- Lower half of the cage round a flying toy's spinning core. It must pass air but stop a 12 mm finger.
- Datum: the ball's axis, with z from the seam toward this pole.
- Upper half: meets at z 0, outside radius 47.5 mm. On radius 45.2 mm it receives three 1.4 x 6 mm screws with 2.5 mm heads at 0, 120 and 240°, and sends three, reaching 3 mm past the seam, at 60, 180 and 300°. It has 2.6 x 0.7 mm spigots at the first three places and matching recesses at the others.
- Axle: 1.5 mm, ending at z 44.0, with a clip 3.2 mm across and 0.3 mm thick from z 42.6.
- The core's 5.4 mm boss rests at z 40.6. End play: 0.3 mm.
- Charging plug: body 10.6 x 8.5 mm, centred 7.75 mm off the axis.
- Power key: on the core, 2.3 mm across, 8.5 mm off the axis, ending at z 40.0. A fingertip presses it through a pole window.
- The core spins at 2,600 rpm. The 30 g ball falls 1.5 m.
- 300,000 a year.

The half has to be open, light and forgiving, so it is injection moulded in PP, which bends in a fall. Zigzag ribs, 1.0 mm wide and 0.85 mm deep, run in twelve columns. Their rungs leave openings up to about 9 mm high, too low for the finger. The sides of the ribs have draft toward the pole, so the windows form without slides.

The hub is the bearing: a 1.7 mm bore round the 1.5 mm axle. Its inner face at z 40.6 takes the core's boss in a fall. The clip lies in a recess with its floor at z 42.3, which leaves the 0.3 mm end play. The recess opens into one window, so the clip can slide in sideways.

Each of the three pole windows is cut 10.7 mm wide beside the hub, which waists the spokes and lets the plug's body in, if its corners are rounded to at least 0.5 mm. Six posts carry the screws, and spigots centre the seam.

The model, in CadQuery:

```python
"""Lower cage. Drawn pole up, like the upper half."""

from math import atan2, cos, degrees, hypot, radians, sin, tan
import cadquery as cq

DRAFT = 1.0
CAGE_R, POLE_Z, SHELL = 47.5, 44.5, 0.85
BAND_H = 4.0
DOME = [(47.3, BAND_H), (46.1, 10.5), (43.2, 18.9), (38.4, 27.0), (31.5, 34.5), (23.5, 39.8), (13.5, 43.3), (0, POLE_Z)]
COLUMNS, RIB_W, RUNG_TAPER = 12, 1.0, 8
RUNGS = {"A": [(12.8, 1.3, 0), (23.5, 1.5, 0.4), (35, 1.4, 0.7), (47.6, 1.2, 0.8), (59.5, 0.8, 0.85), (70, 0.7, 0.9)],
         "B": [(16.5, 1.6, 0), (29, 1.5, 0.55), (41, 1.3, 0.85), (53.6, 1.0, 1.0), (64.5, 0.75, 0.85)]}
COLUMN_AT = {"A": -180 / COLUMNS, "B": 180 / COLUMNS}
THIRD_FROM = COLUMN_AT["B"] - 60  # a third of the cage runs from the middle of one column
STEEP = 58  # rungs nearer the pole than this latitude are formed by the cavity alone
POLE_RING_IN, POLE_RING_OUT = 12.3, 13.8
SPOKE_W = 2.7
SPOKE_RIB_W = 0.8
SOCKET_PLAY = 0.2
SOCKET_LEAD = 0.45
POST_AT, POST_D, POST_TOP, POST_PROUD, POST_DRAFT = 45.2, 4.5, 24.0, 0.1, 0.5
PILOT_POST_AT, PILOT_POST_D = 45.4, 3.6
SPIGOT_D, SPIGOT_H, SPIGOT_PLAY = 2.6, 0.7, 0.1
CAGE_SEAT_Z = 3.0
WELL_NOTCH = [(5.2, 0.7), (11.5, 2.6)]  # height and width of the notch where a screw well breaks out
LOWER_PIVOT_Z, LOWER_HUB_D, LOWER_SPOKE_Z = 40.6, 5.6, 42.5
LOWER_RING_IN, LOWER_RING_Z, LOWER_WEB_R = 13.0, 41.9, 6.9
RECESS_W = 3.6
RECESS_Z = 42.3
PLUG_BODY_W, PLUG_BODY_T = 10.6, 8.5  # the largest overmould of a USB Micro-B plug
SCREW_L = 6.0
PILOT_D = 1.1
CLEAR_D = 1.5
WELL_D = 2.65
AXLE_D = 1.5
USB_AT = (0, -7.75)
AXIS = (0, 0, 0), (0, 0, 1)


def polar(r, angle):
    return r * cos(radians(angle)), r * sin(radians(angle))


def slope(angle):
    return tan(radians(angle))


def taper_pin(d, z0, z1, at, draft):
    """Bosses or cored holes: d across at z0, narrowing toward z1."""
    far = d / 2 - abs(z1 - z0) * slope(draft)
    low, high = (d / 2, far) if z1 > z0 else (far, d / 2)
    pin = cq.Solid.makeCone(low, high, abs(z1 - z0))
    return cq.Workplane("XY", origin=(0, 0, min(z0, z1))).pushPoints(at).eachpoint(lambda loc: pin.moved(loc), True)


def wells(seat_z, mouth_z, at, draft):
    """Counterbores for screw heads, which widen from the seat."""
    return taper_pin(WELL_D + 2 * abs(mouth_z - seat_z) * slope(draft), mouth_z, seat_z, at, draft)


def profile(*outlines):
    """Closed outlines of (radius, height), ready to revolve."""
    sketch = cq.Workplane("XZ")
    for points in outlines:
        sketch = sketch.polyline(points).close()
    return sketch


def faceted(low, high):
    """The solid between two outlines with as many corners, joined by plane faces."""
    sides = [(low[k - 1], low[k], high[k], high[k - 1]) for k in range(len(low))]
    faces = [cq.Face.makeFromWires(cq.Wire.makePolygon(corners, close=True)) for corners in (low, high, *sides)]
    return cq.Workplane(obj=cq.Solid.makeSolid(cq.Shell.makeShell(faces)))


dome_curve = cq.Edge.makeSpline([cq.Vector(r, z) for r, z in DOME], tangents=[cq.Vector(-0.1, 1), cq.Vector(-1, 0)])


def dome_frame(latitude):
    """The point of the cage's outside at a latitude, the way up its slope, and its outward normal."""
    low, high = 0.0, 1.0
    for _ in range(30):
        middle = (low + high) / 2
        point = dome_curve.positionAt(middle)
        low, high = (middle, high) if degrees(atan2(point.y, point.x)) < latitude else (low, middle)
    up = dome_curve.tangentAt(low)
    return point, up, cq.Vector(up.y, -up.x)


def dome(depth=0.0, arc=360):
    """The solid half ball that lies so deep under the cage's outside, or a sector of it."""
    frames = [dome_frame(degrees(atan2(z, r))) for r, z in DOME[1:-1]]
    points = [(DOME[0][0] - depth, BAND_H), *[(p - out * depth).toTuple()[:2] for p, _, out in frames], (0, POLE_Z - depth)]
    return (
        cq.Workplane("XZ")
        .spline(points, tangents=[(-0.1, 1), (-1, 0)])
        .lineTo(0, 0)
        .lineTo(CAGE_R - depth, 0)
        .close()
        .revolve(arc, (0, 0), (0, 1))
        .rotate(*AXIS, THIRD_FROM)
    )


def rung_face(latitude, width, side):
    """A rung's upper (1) or lower (-1) face: its edge on the outside, and the way that it runs inward."""
    point, up, out = dome_frame(latitude)
    inward = up * (side * slope(RUNG_TAPER)) - out
    if side < 0 and latitude > STEEP:
        inward = cq.Vector(slope(DRAFT), -1)
    return point + up * (side * width / 2), inward


def column_slot(kind):
    """The room between two zigzag ribs, along +x, with draft toward the pole."""
    nodes = sorted((latitude, pull if name == kind else -pull) for name, rungs in RUNGS.items() for latitude, _, pull in rungs)
    stations = [(CAGE_R + 2, BAND_H, 0)]
    for latitude, pull in nodes[1:]:
        point, _, out = dome_frame(latitude)
        stations.append((point.x - out.x * SHELL / 2, point.y, pull))
    stations.append((POLE_RING_IN, POLE_Z - 1, stations[-1][2] * 0.8))
    rib_at = 180 / COLUMNS
    outlines = []
    for z in (0, POLE_Z + 1):
        side = []
        for r, height, pull in stations:
            across = -pull - RIB_W / 2 + (z - height) * slope(DRAFT)
            side.append(cq.Vector(*polar(r, rib_at), z) + cq.Vector(*polar(across, rib_at + 90), 0))
        outlines.append(side + [cq.Vector(p.x, -p.y, z) for p in reversed(side)])
    return faceted(*outlines)


def column_windows(kind):
    """The windows of one column, from the band to the pole ring."""
    ring_edge = dome_frame(degrees(atan2(DOME[-2][1], POLE_RING_OUT)))[0]
    sills = [(cq.Vector(*DOME[0]), cq.Vector(-1, 0.1))] + [rung_face(latitude, width, 1) for latitude, width, _ in RUNGS[kind]]
    heads = [rung_face(latitude, width, -1) for latitude, width, _ in RUNGS[kind]] + [(ring_edge, cq.Vector(slope(DRAFT), -1))]
    gaps = [[p.toTuple()[:2] for p in (a + u * 1.6, a - u, b - v, b + v * 1.6)] for (a, u), (b, v) in zip(sills, heads)]
    return profile(*gaps).revolve(60, (0, 0), (0, 1)).rotate(*AXIS, -30).intersect(column_slot(kind))


SCREW_POSTS = [polar(POST_AT, angle) for angle in (0, 120, 240)]
PILOTS = [polar(POST_AT, angle) for angle in (60, 180, 300)]


def posts():
    """One post of each kind, cut back to the cage's outside."""
    return (
        taper_pin(POST_D, POST_TOP, 0, SCREW_POSTS[:1], POST_DRAFT)
        .union(taper_pin(PILOT_POST_D, POST_TOP, 0, [polar(PILOT_POST_AT, 60)], POST_DRAFT))
        .intersect(dome(-POST_PROUD, 120))
    )


def lower_windows():
    """The spokes are waisted, so that each window takes the largest body of a USB Micro-B plug, if its corners are rounded to at least 0.5 mm."""
    pole = cq.Workplane("XY", origin=(0, 0, LOWER_PIVOT_Z))
    spokes = pole.polarArray(LOWER_RING_IN / 2 + 1, 0, 360, 3).box(LOWER_RING_IN, SPOKE_W, 5, centered=(True, True, False))
    plugs = (
        cq.Workplane("XY", origin=(0, 0, LOWER_PIVOT_Z))
        .polarArray(hypot(*USB_AT) - PLUG_BODY_T / 4, 60, 360, 3)
        .rect(PLUG_BODY_T / 2 + 0.1, PLUG_BODY_W + 0.1)
        .extrude(5)
        .edges("|Z")
        .fillet(0.5)
    )
    return (
        cq.Workplane("XY", origin=(0, 0, LOWER_PIVOT_Z))
        .circle(LOWER_RING_IN)
        .circle(LOWER_HUB_D / 2)
        .extrude(5)
        .cut(spokes)
        .edges("|Z")
        .filter(lambda e: hypot(e.Center().x, e.Center().y) > LOWER_HUB_D)
        .fillet(0.6)
        .union(plugs)
    )


def lattice():
    """What both halves share: band, ribs, rungs, six posts, and the disc at the pole."""
    third = dome(0, 120).cut(dome(SHELL, 120))
    for kind, angle in COLUMN_AT.items():
        windows = column_windows(kind)
        for turn in (-60, 0, 60):
            third = third.cut(windows.rotate(*AXIS, angle + turn))
    third = third.union(posts())
    return third.union(third.rotate(*AXIS, 120)).union(third.rotate(*AXIS, 240))


def lower_pivot():
    """Boss, thick spokes, webs and the ring's lip. In a fall the core's boss lands on this boss's face, and the axle's end touches nothing."""
    top, r, boss, lip = POLE_Z - SHELL / 2, (AXLE_D + SOCKET_PLAY) / 2, LOWER_HUB_D / 2 - 0.1, POLE_RING_OUT - 0.05
    pivot = profile([(r, top), (r, LOWER_PIVOT_Z + SOCKET_LEAD), (r + SOCKET_LEAD, LOWER_PIVOT_Z), (boss, LOWER_PIVOT_Z), (boss, LOWER_SPOKE_Z), (LOWER_RING_IN - 1.2, LOWER_SPOKE_Z),
                     (LOWER_RING_IN - 0.3, LOWER_RING_Z), (lip, LOWER_RING_Z), (lip, top - 1.3), (7, top - 0.3)]).revolve(360, (0, 0), (0, 1)).rotate(*AXIS, 45)
    web = profile([(boss - 0.5, top - 1), (boss - 0.5, LOWER_PIVOT_Z + 0.5), (LOWER_WEB_R - 0.5, LOWER_PIVOT_Z + 0.7), (LOWER_WEB_R, top - 1)]).extrude(SPOKE_RIB_W / 2, both=True)
    for angle in (0, 120, 240):
        pivot = pivot.union(web.rotate(*AXIS, angle))
    return pivot.cut(lower_windows())


def clip_recess():
    """The E-clip lies sunk in the lower hub, and slides in from one window."""
    return (
        cq.Workplane("XY", origin=(0, 0, RECESS_Z))
        .center(*polar(RECESS_W / 2, 60))
        .slot2D(2 * RECESS_W, RECESS_W, 60)
        .extrude(POLE_Z + 1 - RECESS_Z)
    )


def screw_wells():
    """Counterbores and through holes."""
    clear_z = SPIGOT_H + SPIGOT_PLAY
    holes = cq.Workplane("XY", origin=(0, 0, clear_z)).pushPoints(SCREW_POSTS).circle(CLEAR_D / 2).extrude(CAGE_SEAT_Z + 1 - clear_z)
    holes = holes.union(wells(CAGE_SEAT_Z, POST_TOP - 4, SCREW_POSTS, POST_DRAFT))
    notch = faceted(*[[(x, side * width / 2, z) for x, side in ((POST_AT, -1), (CAGE_R + 1, -1), (CAGE_R + 1, 1), (POST_AT, 1))] for z, width in WELL_NOTCH])
    for angle in (0, 120, 240):
        holes = holes.union(notch.rotate(*AXIS, angle))
    return holes


def spigots():
    """They centre each pilot post in the other half's screw post."""
    return taper_pin(SPIGOT_D, 0, -SPIGOT_H, PILOTS, 5)


pilot_holes = taper_pin(PILOT_D + 0.08, -SPIGOT_H, SCREW_L, PILOTS, POST_DRAFT)
# the recesses for the other half's spigots
spigot_recesses = taper_pin(SPIGOT_D + SPIGOT_PLAY, 0, SPIGOT_H + SPIGOT_PLAY, SCREW_POSTS, 5)

result = (
    lattice()
    .cut(lower_windows())
    .union(lower_pivot())
    .union(spigots())
    .cut(screw_wells())
    .cut(pilot_holes)
    .cut(spigot_recesses)
    .cut(clip_recess())
)
```
